- Holds the legs of two padded knee loops on the carriage of an exercise machine.
- Datum: the carriage's midline, on top of its flat steel web, which is 65 mm wide.
- One loop leg enters from each side: 25 mm steel tube, ending 1 mm from the midline, with a 9 mm cross hole 14 mm from the midline.
- Under each hole an M8 nut is welded below the web. The screws come from above, with curved washers 17 mm wide that fit a 25 mm tube.
- A cover leaves 43.5 mm of room each side of the midline.
- Load: one knee puts 350 N down on each leg of its loop, 115 mm from the midline.
- Legs and socket are powder coated before they meet.
- Two for each machine, 60,000 a year.

A plain piece of mild steel tube can take both legs, one from each end. At 28 × 1.2 mm its bore is 25.6 mm, which leaves room for two coats of powder. It is sawn, drilled in a jig and welded to the web.

Length matters, because the knee levers the leg over the socket's edge. At 84 mm long the edge is 42 mm from the midline. The screw, 28 mm further in, must hold 350 × 73 / 28 = 910 N. An M8 at 5 N m clamps with about 3.1 kN.

That clamp should press on the loop and not on the socket. The top wall therefore has an 18 mm window over each screw, and the 17 mm washer passes through it to sit on the loop's own tube. The loop is drawn down onto the socket's floor, so the play disappears. The floor has 9 mm holes for the screws.

The part in CadQuery (millimetres):

```python
"""Socket. The origin is on the tube's axis at the carriage's midline, 14 mm above the top of the web; z points up."""

import cadquery as cq

M8_HOLE = 9
SOCKET_D, SOCKET_WALL, SOCKET_L = 28, 1.2, 84
LOOP_SCREW_Y = 14
SOCKET_WINDOW = 18
SIDES = (1, -1)

screws = cq.Workplane("XY").pushPoints([(0, s * LOOP_SCREW_Y) for s in SIDES])
screw_holes = screws.circle(M8_HOLE / 2).extrude(-SOCKET_D)
windows = screws.circle(SOCKET_WINDOW / 2).extrude(SOCKET_D)

# A round tube along y
socket = (
    cq.Workplane("XZ")
    .circle(SOCKET_D / 2)
    .circle(SOCKET_D / 2 - SOCKET_WALL)
    .extrude(SOCKET_L / 2, both=True)
    .cut(screw_holes)
    .cut(windows)
)

result = socket
```
